Close the open top of a linear module while its carriage runs through. We make 1,000 a year.

x runs along the travel from the motor plate's face. The opening is 25 mm wide between two lips, with magnets set in them from 13.6 to 15.4 mm either side of the centre. Clamps at both ends hold the part with M3 screws at x 5 and 315.5, 9.5 mm either side of the centre; their slack is set at assembly. Between the clamps the carriage lifts it over an arch 7.8 mm high and 84 mm long, made of 60 mm radii at the feet and a 45 mm radius at the crown. The carriage's ledges stand 34 mm apart there. Just inside them, the fences of the carriage's cap steer the part; they stand 31.5 mm apart.

The arch travels with the carriage for 5,000 km, so each point bends and straightens at every pass. No 1 mm wire may get in.

The part must be magnetic, springy and rustproof, and bend millions of times. Hard-rolled 301 stainless does all of this. It is cut flat from strip, and its edges are polished so that no nick starts a crack.

Thickness sets the stress: 193,000 × 0.1 / (2 × 45) = 214 MPa at the crown. At 0.2 mm it would double, so I stay at 0.1 mm. Fatigue life remains to be tested.

The width is 31 mm. It overlaps each lip by 3 mm, just covers the magnets, and passes the cap's fences with 0.25 mm a side, so it can't be made wider. Fitted, it spans x 0.5 to 320. The arch uses 1.8 mm more than the straight line, so the flat length is about 321.3 mm. The four holes are 4.2 mm for M3 screws, which leaves 0.6 mm each way to set the slack. Sideways that is more than the fences' 0.25 mm, and a strip clamped off centre would rub its edge on them. So each clamp is tightened with the carriage run up to it, where the fences centre the strip.

The model, in build123d:

```python
"""Sealing strip. As it lies over the carriage; its origin is under the arch's crown."""

import math
from build123d import *

CARRIAGE_X = 264  # the table's middle, at the far end of the stroke
STRIP_W, STRIP_T = 31, 0.1
STRIP_X0, STRIP_X1 = 0.5, 320
STRIP_HOLE = 4.2  # wide on its M3 screws, to set the strip's slack
ARCH_ANGLE, ARCH_FOOT_R, ARCH_CROWN_R, ARCH_STRAIGHT = 16, 60, 45, 13.5
ARCH_RADII = ARCH_FOOT_R + STRIP_T + ARCH_CROWN_R
ARCH_HALF = ARCH_RADII * math.sin(math.radians(ARCH_ANGLE)) + ARCH_STRAIGHT * math.cos(math.radians(ARCH_ANGLE))
CLAMP_XS = (5, 315.5)
CLAMP_PITCH = 19

with BuildPart() as strip:
    with BuildSketch(Plane.XZ):
        with BuildLine():
            for lift in (0, STRIP_T):  # underside, then top
                path = Line((STRIP_X0 - CARRIAGE_X, lift), (-ARCH_HALF, lift))
                foot, top = (ARCH_FOOT_R + STRIP_T - lift, ARCH_ANGLE), (ARCH_CROWN_R + lift, -2 * ARCH_ANGLE)
                for curve in (foot, top):
                    bend = JernArc(path @ 1, path % 1, *curve)
                    path = Line(bend @ 1, bend @ 1 + (bend % 1) * ARCH_STRAIGHT)
                bend = JernArc(path @ 1, path % 1, *foot)
                Line(bend @ 1, (STRIP_X1 - CARRIAGE_X, lift))
            for x in (STRIP_X0, STRIP_X1):
                Line((x - CARRIAGE_X, 0), (x - CARRIAGE_X, STRIP_T))
        make_face()
    extrude(amount=STRIP_W / 2, both=True)
    with Locations([(x - CARRIAGE_X, side * CLAMP_PITCH / 2) for x in CLAMP_XS for side in (-1, 1)]):
        Hole(STRIP_HOLE / 2)

result = strip.part
```
